- Last gear in a robotic finger: it turns the next finger segment.
- Datum: the joint axis, on the segment's flat plastic side.
- Mating pinion: steel, 12 teeth, module 0.5, profile shift +0.3, axis 11.0 mm away, teeth from 0.5 mm below to 2.4 mm above the datum face. Ratio 12:32.
- Centring: a 6 mm bearing ring stands 0.6 mm out of the segment.
- Fixing: pilot holes for two 1.6 mm thread-forming screws with 3 mm pan heads, at radius 5.1 and 70° apart.
- Torque: 0.114 N m steady, 0.173 peak, over 105° of travel at 38°/s.
- The gear is open to the room, and greased.
- Yearly need: 100.

Tooth force at peak is 0.173 N m / 8 mm = 22 N, on small teeth. Flank pressure is √(23 × 115,000 / (π × 2 × 0.75)), or about 750 MPa. Plastic and bronze cannot take that, so the wheel is 42CrMo4, tempered and phosphated, turned and then hobbed.

- It has 32 teeth of module 0.5. A profile shift of -0.3 balances the pinion's +0.3 and keeps the centres at 11.0 mm.
- It is 2 mm wide, and the pinion's teeth overlap it on both sides.
- The 6.02 mm bore sits on the bearing ring, so the teeth run true to the joint and not to the screws.
- Two 1.8 mm holes take the screws. Each carries 0.173 / (2 × 0.0051) = 17 N at peak. About 1.2 mm of steel remains between hole and bore, and between hole and tooth root.

The model, in build123d:

```python
"""Joint wheel."""

import math
from build123d import *

Z = Vector(0, 0, 1)
CUT = Mode.SUBTRACT
BEARING = (3, 6, 2.5)
SCREW_CLEAR = 1.8
MODULE, SHIFT, BACKLASH = 0.5, 0.3, 0.04
WHEEL_Z = 32
WHEEL_W = 2
WHEEL_SCREWS_R = 5.1
WHEEL_SCREWS_ANGLE = 35
WHEEL_BORE = BEARING[1] + 0.02


def toward(angle, radius=1, centre=(0, 0)):
    return centre[0] + radius * math.cos(math.radians(angle)), centre[1] + radius * math.sin(math.radians(angle))


def upright(face, z0, z1, mode=Mode.ADD):
    """Extrudes an (x, y) sketch from z0 to z1."""
    extrude(Plane.XY.offset(z0) * face, amount=z1 - z0, dir=Z, mode=mode)


def turned(at, way, points, mode=Mode.ADD):
    """Revolves (radius, length) points about the line from at along way."""
    plane = Plane(origin=at, z_dir=way)
    section = Face(Wire.make_polygon([plane.from_local_coords((r, 0, z)) for r, z in points]))
    revolve(section, Axis(at, way), mode=mode)


def hole(at, way, d, depth, lead=0):
    mouth = [(d / 2 + lead, 0), (d / 2, lead)] if lead else [(d / 2, 0)]
    turned(at, way, [(0, 0), *mouth, (d / 2, depth), (0, depth)], CUT)


def half_tooth(teeth, module, shift, radius, thinner):
    """Half the angle of a 20 degree involute tooth at that radius."""
    pressure, base = math.radians(20), module * teeth / 2 * math.cos(math.radians(20))
    there = math.acos(min(base / radius, 1))
    return math.degrees((math.pi / 2 + 2 * shift * math.tan(pressure) - thinner / module) / teeth + math.tan(pressure) - pressure - math.tan(there) + there)


def tip_radius(teeth, module, shift):
    return module * (teeth / 2 + 1 + shift)


def spur(teeth, module, shift):
    """A spur gear with a tooth on +x."""
    top = tip_radius(teeth, module, shift)
    root = top - 2.25 * module
    foot = max(root, module * teeth / 2 * math.cos(math.radians(20)))
    flank = [(half_tooth(teeth, module, shift, r, BACKLASH), r) for r in (foot, (foot + top) / 2, top)]
    edges, pitch = [], 360 / teeth
    for k in range(teeth):
        up, down = [toward(k * pitch - a, r) for a, r in flank], [toward(k * pitch + a, r) for a, r in flank[::-1]]
        floor = [toward(k * pitch + a, root) for a in (flank[0][0], pitch / 2, pitch - flank[0][0])]
        edges += [Edge.make_three_point_arc(*p) for p in (up, (up[-1], toward(k * pitch, top), down[0]), down, floor)]
        if foot > root:
            edges += [Edge.make_line(down[-1], floor[0]), Edge.make_line(floor[-1], toward((k + 1) * pitch - flank[0][0], foot))]
    return Face(Wire(edges))


def screwed_wheel(teeth, module, shift, countersink_d=SCREW_CLEAR):
    """Centred on a bearing's outer ring and held by two screws."""
    upright(spur(teeth, module, shift), 0, WHEEL_W)
    hole((0, 0, 0), Z, WHEEL_BORE, WHEEL_W)
    for way in (-1, 1):
        hole((*toward(way * WHEEL_SCREWS_ANGLE, WHEEL_SCREWS_R), WHEEL_W), -Z, SCREW_CLEAR, WHEEL_W, (countersink_d - SCREW_CLEAR) / 2)


with BuildPart() as wheel:
    screwed_wheel(WHEEL_Z, MODULE, -SHIFT)

result = wheel.part
```
